The operator of a tablet press needs to see how far the thickness eccentric, a crank of 4 mm throw, has been turned, so that a setting can be found again. Its 13 mm spindle comes out through the cabinet's flat front panel and turns 45° each way from mid-travel; a 32 mm head on it starts 4 mm in front of the panel and has a pointer line that stands upright at mid-travel, two M4 threads in the panel lie 37 mm left and right of the axis, and the nearest handwheel rims are 116 mm away. The scale carries no load, is wiped clean of fine powder in a dry room, and 40 are needed a year.

Thirteen marks, 7.5° apart, cover the whole 90° swing, with the middle one at the top. They lie between 31 and 37 mm from the axis, well outside the spindle's head, where neighbouring marks are 34 × 0.131 = 4.5 mm apart and easy to tell from each other.

Equal angles are not equal thicknesses: a step moves the crank by 0.52 mm in the middle and 0.39 mm at the ends. The marks therefore serve to repeat a setting, not to read millimetres.

The disc is laser-cut from 3 mm aluminium, painted black and only then engraved, so that the marks show as bright metal on black. The marks are cut 0.3 mm deep, so wiping can't remove them. That thickness leaves 1 mm under the turning head, and the 14 mm hole leaves 0.5 mm round the spindle. At 88 mm across, the disc keeps 4.7 mm of metal outside its two 4.5 mm screw holes. A small tapered window lies below the centre.

The model, in OpenSCAD:

```openscad
// Thickness dial.

$fn = 96;

PLATE = 3.04;
THICK_SWING = 45;
DIAL_D = 88;
DIAL_SCREWS = [[-37, 0], [37, 0]];
TICK_L = 6;
TICK_W = 0.6;
DIAL_TICKS = [for (k = [-6:6]) 90 + THICK_SWING * k / 6];
eps = 0.01;

function unit(v) = v / norm(v);

// The arc that rounds corner p by r, between its neighbours, counterclockwise.
function corner(before, p, after, r, steps = 24) =
    let (
        a = unit(before - p),
        b = unit(after - p),
        half = acos(a * b) / 2,
        centre = p + unit(a + b) * r / sin(half),
        start = atan2(-a[1], -a[0]) - 90,
        sweep = 180 - 2 * half
    )
    [for (i = [0:steps])
        let (t = start + sweep * i / steps)
        centre + r * [cos(t), sin(t)]];

// A convex outline through counterclockwise points [u, v, radius].
module outline(points) {
    n = len(points);
    xy = [for (p = points) [p[0], p[1]]];
    polygon([for (i = [0:n - 1])
        each corner(xy[(i + n - 1) % n], xy[i], xy[(i + 1) % n], points[i][2])]);
}

module bore(d, z0, z1) {
    translate([0, 0, z0 - eps])
        cylinder(d = d, h = z1 - z0 + 2 * eps);
}

difference() {
    cylinder(d = DIAL_D, h = PLATE, $fn = 192);

    bore(14, 0, PLATE);
    for (at = DIAL_SCREWS)
        translate(at) bore(4.5, 0, PLATE);

    translate([0, 0, -eps])
        linear_extrude(PLATE + 2 * eps)
            outline([[-14, -39, 1], [14, -39, 1], [8, -30, 6], [-8, -30, 6]]);

    for (angle = DIAL_TICKS)
        rotate([0, 0, angle])
            translate([34 - TICK_L / 2, -TICK_W / 2, PLATE - 0.3])
                cube([TICK_L, TICK_W, 0.3 + eps]);
}
```
